A screw terminal clamps its wire against the back of a fixed brass jaw, 4.5 mm wide and 1.5 mm thick. Design the moving part that the screw draws forward to do so. Ten in each contactor make 5,000,000 a year.

Measure from the screw's axis, and Z forward from the jaw's back. The M3.5 x 0.6 screw stands on the jaw's front at Z 1.5, and its collar stays at Z 7.5. It is tightened to 1.2 N m. The terminal takes one copper wire of 0.75 to 4 mm² or two of 2.5 mm², stripped 10 mm. Wires enter from the outer side through a mouth between Z -2.8 and 0, and must never slip in behind the moving part, wherever it stands.

The plastic bay is 7.6 mm wide, with its floor at Z -8.2. There is room for 3.6 mm inward of the axis and 3.9 mm outward. In the middle, a slot 5 mm wide allows 5.7 mm outward. The clamping force must not reach the plastic.

A closed loop round jaw and wire keeps the clamping force in metal. At 1.2 N m that force is roughly 1.2 / (0.2 x 0.0035) = 1,700 N, taking a friction factor of 0.2. The loop's floor bends most, and its strength at full torque is still to be tested.

DC01 strip, 1.2 mm thick, is blanked and wrapped on a multi-slide, then tapped, case-hardened and zinc plated. Soft steel takes the 0.6 mm inside bends, and the hard case resists wear in the thread.

The ends overlap in front of the jaw. The thread runs through both laps, so it has 2 x 1.2 / 0.6 = 4 turns, where a single lap would give two. Under load the laps also lock the screw.

Opened, the loop leaves 5 x 2.8 mm for the wire. It shuts to 0.1 mm, where its round corners meet the jaw's edges, so thin wires are gripped too. Outside it is 7.4 mm wide and 7 mm long. A 3.6 mm wide apron hangs 3.8 mm behind the wire floor and still covers the mouth's rear edge when the cage is fully forward.

The model, in FreeCAD:

```python
"""Terminal cage.

The origin is on the screw's axis, at the wire floor: Z 0 here is the brief's Z -2.8 with the cage open. Y points outward, to the wire's mouth.
"""

import math

import FreeCAD as App
import Part
from FreeCAD import Vector

STRAP_T = 1.5
STRAP_W = 4.5
CAGE_T, CAGE_L, CAGE_R, LAP_GAP, APRON_W, APRON_H = 1.2, 7, 0.6, 0.15, 3.6, 3.8
WIRE_W, WIRE_H = 5, 2.8  # room for one wire of 4 mm2 or two of 2.5 mm2, EN 60947-1
CAGE_STOP = CAGE_R - math.sqrt(CAGE_R ** 2 - (CAGE_R - (WIRE_W - STRAP_W) / 2) ** 2)  # the jaw's edges meet the cage's round corners
LAP_Z = [WIRE_H + STRAP_T + CAGE_STOP + z for z in (0, 2 * CAGE_T + LAP_GAP)]
THREAD_D = 3.5


def bent(path, thickness, radius):
    """Sketches the edge of a strip from the corners of its centre line and the inside radius of its bends.

    The bends are right angles and all turn the same way.
    """
    middle = radius + thickness / 2
    runs = [(b - a).normalize() for a, b in zip(path, path[1:])]
    sides, starts, ends = [], [], []
    for r in (radius, radius + thickness):
        side = []
        point = path[0] + runs[1] * (middle - r)
        starts.append(point)
        for corner, before, after in zip(path[1:], runs, runs[1:]):
            centre = corner + (after - before) * middle
            first, last = centre - after * r, centre + before * r
            halfway = centre + (before - after).normalize() * r
            side += [Part.makeLine(point, first), Part.Arc(first, halfway, last).toShape()]
            point = last
        ends.append(path[-1] - runs[-2] * (middle - r))
        side.append(Part.makeLine(point, ends[-1]))
        sides.append(side)
    inner, outer = sides
    return Part.Face(Part.Wire([*inner, Part.makeLine(*ends), *reversed(outer), Part.makeLine(*starts)]))


CAGE_X, INNER_LAP, OUTER_LAP = (WIRE_W + CAGE_T) / 2, LAP_Z[0] + CAGE_T / 2, LAP_Z[1] - CAGE_T / 2
CAGE_PATH = [Vector(x, -CAGE_L / 2, z) for x, z in [
    ((WIRE_W - CAGE_R) / 2, INNER_LAP), (-CAGE_X, INNER_LAP), (-CAGE_X, -CAGE_T / 2),
    (CAGE_X, -CAGE_T / 2), (CAGE_X, OUTER_LAP), (-CAGE_X, OUTER_LAP)]]
APRON_PATH = [Vector(-APRON_W / 2, y, z) for y, z in [
    (0, -CAGE_T / 2), *[((CAGE_L + CAGE_T) / 2 + CAGE_R, z) for z in (-CAGE_T / 2, -APRON_H)]]]

cage = bent(CAGE_PATH, CAGE_T, CAGE_R).extrude(Vector(0, CAGE_L, 0))
# The apron rises with the cage, so that no wire gets in behind it
apron = bent(APRON_PATH, CAGE_T, CAGE_R).extrude(Vector(APRON_W, 0, 0))
cage = cage.fuse(apron).removeSplitter()
# The thread runs through both laps, which lock the screw under load
cage = cage.cut(Part.makeCylinder(THREAD_D / 2, LAP_Z[1] - WIRE_H, Vector(0, 0, WIRE_H)))

result = cage
Part.show(result)
```
